- Body of a robot joint, and the link to the next one. Origin: joint axis z crosses port axis x.
- Gear, from −z: Ø110, seated at z = −26.5, twelve M4 on Ø102, first at 15°. Its Ø109.4 output collar turns in the open end, z = −61. The neighbour's rubber seam ring presses its lip on this end face, at about Ø114.5.
- Front motor bearing: Ø37, z = −32.5 to −25.5, on a 1 mm spring.
- Stator: Ø85, z = −16.5 to 6.5, coils 4.5 mm beyond; bonded. Lead at 120°.
- Rear plate: seat z = 22.5, Ø85 spigot, four M4 on Ø93 at 30°, 150°, 210°, 330°.
- Port, end face x = 75.5: Ø105.9 spigot, 3 mm index pin on the −z side, ten radial M4 5 mm in, first 18° from the pin; rubber ring on Ø113 × 10.5, outside Ø116.
- Cap rim: z = 9 opposite the port, 39 midway, 59 above it.
- Leads pass from cap side to port; gear grease stays off the motor.
- 150 N m, overload 193 N m. IP54. 12,000 a year.

12,000 a year pays for a die, so this is an A380 die casting with machined seats and paint.

Three straight cores form the inside: the gear's room from below, the motor's room from above and the port from the side. The last two meet above the gear's ledge, which gives the leads their way out. A partition about 4 mm thick separates grease from motor and holds the front bearing.

The ledge is 6.5 mm thick and threaded for the gear. The threads run right through into the motor's room, so the screws go in with thread locker, which keeps the grease back. At 193 N m each of its twelve screws carries 193 / (12 × 0.051) = 315 N.

The stator sits in its own barrel, 3 mm thick at the top. Barrel and four screw bosses end in one level deck at z = 22.5, higher than the rim on the low side, so the rear plate gets a flat seat.

The outer wall thins from 4 mm to about 3 mm upward with the core's draft. Flat seats carry 0.5 mm of stock. The shaft's Ø33.4 bore is the datum for the seats on both sides.

The part in CadQuery (millimetres):

```python
"""Large housing."""

from math import radians, tan
import cadquery as cq

LEAD_IN = 0.4
DIE_STOCK = 0.5
PITCH = {3: 0.5, 4: 0.7, 6: 1}
CLEARANCE = {3: 3.4, 4: 4.5, 6: 6.6}
SUNK_HEAD = 2.24  # ISO 10642, times the thread
DRILL_POINT = 118
COLLAR = 2
MOUTH = 3
BARREL_WALL = 3
WAVE_SPRING_T = 1
PLATE_T = 3.5
PLATE_SPIGOT = 1.5
PLATE_SCREW_ANGLES = (30, 150, 210, 330)
MOTOR_LEAD = 120
LEAD_SLOT = 7
INDEX_NOTCH = 3.2
PORT_WAIST, SEAM_CHAMFER = 1.2, 0.5
SEAM_SINK = 0.25

R, SEAM, PORT, BLEND, RIM = 58, -62.5, 75.5, 10, (9, 39, 59)
GAP, BAND, RING_T = 1.5, 10.5, 1.5
WALL, BORE, MOUTH_R, LEDGE, WEB = 4, 53, 55.4, 6.5, 4
SCREW, SEAM_SCREWS, SEAM_SCREW, SEAM_ROW = 4, 10, 10, 5
GEAR_R, GEAR_LENGTH, RACE_R = 55, 34, 44  # size 25 hat gear
GEAR_ROW, GEAR_SCREWS, GEAR_PHASE = 51, 12, 15
BEARING = (25, 37, 7)
STATOR_R, STACK, WINDING, COIL_GAP = 42.5, 23, 4.5, 1.5
PLATE_ROW, CORE_ROW = 46.5, 46.5

# stations along the joint's axis, and the radii that follow from the sizes
FACE = SEAM + GAP
LEDGE_Z = SEAM + COLLAR + GEAR_LENGTH
SEAT_R = BEARING[1] / 2
FRONT_Z = LEDGE_Z - BEARING[2] + 1
STACK_Z = LEDGE_Z + WEB + COIL_GAP + WINDING
STACK_TOP = STACK_Z + STACK
BRAKE_Z = STACK_TOP + WINDING + 2
REAR_Z = BRAKE_Z + 8
DECK_Z = REAR_Z + PLATE_SPIGOT
PLATE_TOP = DECK_Z + PLATE_T
BARREL_R = STATOR_R + BARREL_WALL
LIP_R = SEAT_R - 1.8


def lean(height, angle):
    return height * tan(radians(angle))


def revolved(*corners):
    """An outline of radii and heights, revolved about z. A corner's third number rounds it."""
    sketch = cq.Sketch().polygon([c[:2] for c in corners + corners[:1]])
    for x, y, size in (c for c in corners if len(c) > 2):
        corner = cq.selectors.NearestToPointSelector((x, y, 0))
        sketch = sketch.vertices(corner).fillet(size).reset()
    return cq.Workplane("XZ").placeSketch(sketch).revolve()


def spaced(count, phase=0):
    return [phase + 360 * k / count for k in range(count)]


def around(r, z, angles, down=False):
    """Places on a bolt circle, looking up or down."""
    return [cq.Location((0, 0, 0), (0, 0, 1), a) * cq.Location((r, 0, z), (1, 0, 0), 180 * down) for a in angles]


def radial(r, z, angles):
    """Places on a cylinder, looking outward."""
    return [cq.Location((0, 0, 0), (0, 0, 1), a) * cq.Location((r, 0, z), (0, 1, 0), 90) for a in angles]


def placed(tool, places):
    return cq.Compound.makeCompound([tool.val().moved(place) for place in places])


def tapped(d, depth):
    """What a tapped hole takes away, down from z = 0, with a drill point."""
    core, end = (d - PITCH[d]) / 2, depth + 2 * PITCH[d]
    return revolved((0, 0.3), (d / 2, 0.3), (d / 2, -depth), (core, -depth), (core, -end),
                    (0, -end - lean(core, 90 - DRILL_POINT / 2)))


def sunk(d, depth):
    """What a countersunk clearance hole takes away, down from z = 0."""
    head, shank = SUNK_HEAD * d / 2, CLEARANCE[d] / 2
    return revolved((0, 0.3), (head, 0.3), (head, 0), (shank, shank - head), (shank, -depth), (0, -depth))


def over_housing():
    """All that lies above the curved joint between housing and cap, less the stator's barrel and its bosses,
    which keep their level deck where the rim is lower."""
    reach, far = R + 2, 3 * R
    room = (
        cq.Workplane("XZ")
        .moveTo(-reach, RIM[0])
        .threePointArc((0, RIM[1]), (reach, RIM[2]))
        .lineTo(far, RIM[2])
        .lineTo(far, far)
        .lineTo(-far, far)
        .lineTo(-far, RIM[0])
        .close()
        .extrude(far, both=True)
    )
    return room.cut(cq.Workplane("XY").circle(R - WALL - 1).extrude(PLATE_TOP))


def housing_skin():
    """Two blended barrels, with stock on both end faces."""
    length = 3 * R
    side = (
        cq.Workplane("XZ")
        .polyline([(0, 0), (length, 0), (length, R + PORT_WAIST * (length / (PORT - BAND) - 1)), (0, R - PORT_WAIST)])
        .close()
        .revolve(360, (0, 0, 0), (1, 0, 0))
    )
    skin = (
        cq.Workplane("XY")
        .cylinder(4 * R, R)
        .rotate((0, 0, 0), (0, 0, 1), 180)
        .union(side)
        .edges()
        .filter(lambda e: e.geomType() == "BSPLINE")
        .fillet(BLEND)
    )
    extent = (
        cq.Workplane("XY")
        .box(length, length, length, centered=(True, True, False))
        .translate((PORT + DIE_STOCK - length / 2, 0, FACE - DIE_STOCK))
    )
    return skin.intersect(extent)


def gear_room():
    """The cored room of the gear, round the hub of the front bearing."""
    low, ledge, hub = FACE - DIE_STOCK, LEDGE_Z - DIE_STOCK, FRONT_Z - WAVE_SPRING_T - 2
    mouth, hub_r = GEAR_R - 0.3, SEAT_R + WEB - 0.5
    room = revolved((0, low), (mouth, low), (mouth - lean(ledge - low, 1), ledge, 0.8), (RACE_R, ledge),
                    (RACE_R - 2, LEDGE_Z + 0.3), (hub_r + 0.5, LEDGE_Z + 0.3, 1.5), (hub_r, hub, 1),
                    (LIP_R - 0.25, hub), (LIP_R - 0.45, hub + 2.5), (0, hub + 2.5))
    core = revolved((0, 0), (0.7 * SCREW, 0), (0.5 * SCREW, 4.5 * SCREW), (0, 4.5 * SCREW))
    return room.union(placed(core, around(CORE_ROW, ledge, PLATE_SCREW_ANGLES)))


def motor_room():
    """The cored room under the cap, round the stator's barrel and its four bosses."""
    floor, deck, top = LEDGE_Z + LEDGE, DECK_Z + DIE_STOCK, R + 12
    wall, bore, seat, web = R - WALL, STATOR_R - 0.3, SEAT_R - 0.4, LEDGE_Z + WEB
    seat_z, step = FRONT_Z - WAVE_SPRING_T + DIE_STOCK, STACK_Z + DIE_STOCK
    room = revolved((0, seat_z), (seat - 0.4, seat_z), (seat, web), (bore - 1.7, web, 1.5), (bore - 1.3, step),
                    (bore - lean(deck - step, 1), step), (bore, deck), (BARREL_R, deck),
                    (BARREL_R + lean(deck - floor, 1), floor, 1), (wall, floor, 1),
                    (wall + lean(top - floor, 0.8), top), (0, top))
    boss_top = deck + 0.3
    foot = 0.6 * SCREW + 1.3 + lean(boss_top - floor, 0.8)
    boss = (
        cq.Workplane("XY")
        .moveTo(-3, -foot)
        .lineTo(0, -foot)
        .threePointArc((foot, 0), (0, foot))
        .lineTo(-3, foot)
        .close()
        .extrude(boss_top - floor, taper=0.8)
    )
    return room.cut(placed(boss, around(PLATE_ROW, floor, PLATE_SCREW_ANGLES)))


def port_room():
    """The cored side port, which opens into the motor's room above the gear's ledge."""
    mouth, end, floor, top = BORE - 0.3, PORT + DIE_STOCK, LEDGE_Z + LEDGE, R + 12
    sill, wall = floor + 2, R - WALL
    room = (
        cq.Workplane("XZ")
        .polyline([(0, 0), (end, 0), (end, mouth), (0, mouth - lean(end, 1))])
        .close()
        .revolve(360, (0, 0, 0), (1, 0, 0))
    )
    return room.cut(revolved((0, -top), (R + 0.5, -top), (R + 0.5, sill - 0.5), (wall + lean(sill - floor, 0.8), sill),
                             (wall + lean(top - floor, 0.8), top), (0, top)))


housing = housing_skin()
for room in (over_housing(), gear_room(), motor_room(), port_room()):
    housing = housing.cut(room)

# seat of the gear
housing = housing.cut(revolved(
    (0, FACE - 1), (R + 4, FACE - 1), (R + 4, FACE), (MOUTH_R + 0.3, FACE), (MOUTH_R, FACE + 0.3), (MOUTH_R, FACE + MOUTH),
    (GEAR_R, FACE + MOUTH), (GEAR_R, LEDGE_Z), (RACE_R - 3, LEDGE_Z), (RACE_R - 3, FACE), (0, FACE)))

# the edge beside the seam ring
tip, depth = R + 0.2, SEAM_CHAMFER + 0.2
housing = housing.cut(revolved((tip - 2 * depth, FACE - depth), (tip + 2 * depth, FACE - depth), (tip, FACE + depth)))

# the shaft's way is the datum that the seats on both sides share
housing = housing.cut(cq.Workplane("XY", origin=(0, 0, FRONT_Z - 4)).circle(LIP_R).extrude(4))

# seats of front bearing, stator and rear plate
low, deck_r = FRONT_Z - WAVE_SPRING_T, PLATE_ROW + SCREW + 1
housing = housing.cut(revolved(
    (0, low), (SEAT_R, low), (SEAT_R, LEDGE_Z + WEB - LEAD_IN), (SEAT_R + 1, LEDGE_Z + WEB + 1 - LEAD_IN),
    (SEAT_R + 1, STACK_Z), (STATOR_R, STACK_Z), (STATOR_R, DECK_Z - LEAD_IN), (STATOR_R + LEAD_IN, DECK_Z),
    (deck_r, DECK_Z), (deck_r, DECK_Z + 1), (0, DECK_Z + 1)))
slot = cq.Workplane("XY").box(8, LEAD_SLOT, DECK_Z - STACK_TOP + 1, centered=(True, True, False))
housing = housing.cut(placed(slot, around(STATOR_R + 2, STACK_TOP, [MOTOR_LEAD])))
housing = housing.cut(placed(tapped(SCREW, LEDGE + 2 * PITCH[SCREW]),
                             around(GEAR_ROW, LEDGE_Z, spaced(GEAR_SCREWS, GEAR_PHASE), down=True)))
housing = housing.cut(placed(tapped(SCREW, SEAM_SCREW - 1), around(PLATE_ROW, DECK_Z, PLATE_SCREW_ANGLES)))

# side port: end face, ring band, spigot bore, index notch and countersunk screw holes
side_port = cq.Location((PORT, 0, 0), (0, 1, 0), 90)
depth = BAND + 1
end_face = revolved((0, 5), (0, -depth), (BORE, -depth), (BORE, -LEAD_IN), (BORE + LEAD_IN, 0), (R - RING_T, 0),
                    (R - RING_T, -BAND), (R + 3, -BAND), (R + 3, 5))
housing = housing.cut(placed(end_face, [side_port]))
housing = housing.cut(
    cq.Workplane("XY", origin=(PORT, 0, -(BORE - 1 + R) / 2))
    .box(2 * (SEAM_ROW + INDEX_NOTCH / 2 + 0.2), INDEX_NOTCH, R - BORE + 1)
)
seam_screws = radial(R - RING_T - SEAM_SINK, -SEAM_ROW, spaced(SEAM_SCREWS, 180 / SEAM_SCREWS))
housing = housing.cut(placed(sunk(SCREW, 5), [side_port * at for at in seam_screws]))

result = housing
```
